Mains cables in a wall-mounted car charger end in M4 ring lugs, and each needs a screw point on the circuit board that carries 32 A for hours and faces the fitter. The board is 1.6 mm thick and offers four plated holes of 3.6 mm on a grid of 6.4 x 17.4 mm, centred under the screw; an M4 x 10 screw clamps the 1 mm lug under a 0.5 mm spring washer 9 mm across. The next live terminal is centred 22 mm to the side and needs at least 8 mm of air, the box is closed but gets damp at -30 to 50 °C, and 180,000 pieces are used a year.

At 180,000 a year a progressive die pays, so the terminal is a bridge bent from 2.2 mm brass strip, 11 mm wide and 19.6 mm long. Tin plating lets it solder well and keeps the lug's seat from tarnishing.

The top stands 10 mm above the board. Lug and washer take up 1.5 mm of the screw, so 8.5 mm reaches below the seat and the tip stays 1.5 mm clear of the board.

Strip of 2.2 mm would hold only three turns of M4 thread. The die therefore draws a collar 1.8 mm further down, for 4 mm of thread or 4 / 0.7 = 5.7 turns.

Two legs at each end, 2.4 mm wide, carry the current: 32 / (4 x 2.4 x 2.2) = 1.5 A/mm2. Spread over 17.4 mm, they also resist the twist of tightening. The shoulders beside them rest on the board, and the legs come 1.9 mm through it for solder. An 11 mm width leaves 11 mm of air to the next live terminal.

The model, in FreeCAD:

```python
"""Power terminal."""

import FreeCAD as App
import Part
from FreeCAD import Vector

TERMINAL_W = 11
TERMINAL_L = 19.6
TERMINAL_H = 10
TERMINAL_T = 2.2
COLLAR_H = 1.8
LEG_W = 2.4
LEG_L = 3.5
LEG_PITCH = 6.4

t = TERMINAL_T


def rounded_block(length, top, radius):
    """Block across the full width, with its two upper edges along X rounded."""
    block = Part.makeBox(TERMINAL_W, length, top + TERMINAL_H,
                         Vector(-TERMINAL_W / 2, -length / 2, -TERMINAL_H))
    edges = [e for e in block.Edges
             if abs(e.CenterOfMass.z - top) < 0.01
             and abs(abs(e.CenterOfMass.y) - length / 2) < 0.01]
    return block.makeFillet(radius, edges)


# Bent strap
terminal = rounded_block(TERMINAL_L, TERMINAL_H, 2 * t)
terminal = terminal.cut(rounded_block(TERMINAL_L - 2 * t, TERMINAL_H - t, t))

# Front outline with the legs
outline = Part.makeBox(TERMINAL_W, 2 * TERMINAL_L, TERMINAL_H,
                       Vector(-TERMINAL_W / 2, -TERMINAL_L, 0))
legs = [Part.makeBox(LEG_W, 2 * TERMINAL_L, 2 * LEG_L,
                     Vector(x - LEG_W / 2, -TERMINAL_L, -LEG_L))
        for x in (-LEG_PITCH / 2, LEG_PITCH / 2)]
terminal = terminal.common(outline.multiFuse(legs).removeSplitter())

# Threaded collar
collar_base = Vector(0, 0, TERMINAL_H - t - COLLAR_H)
terminal = terminal.fuse(Part.makeCylinder(2 + t / 2, t + COLLAR_H, collar_base))
terminal = terminal.cut(Part.makeCylinder(2, t + COLLAR_H, collar_base))  # M4

result = terminal.removeSplitter()
Part.show(result)
```
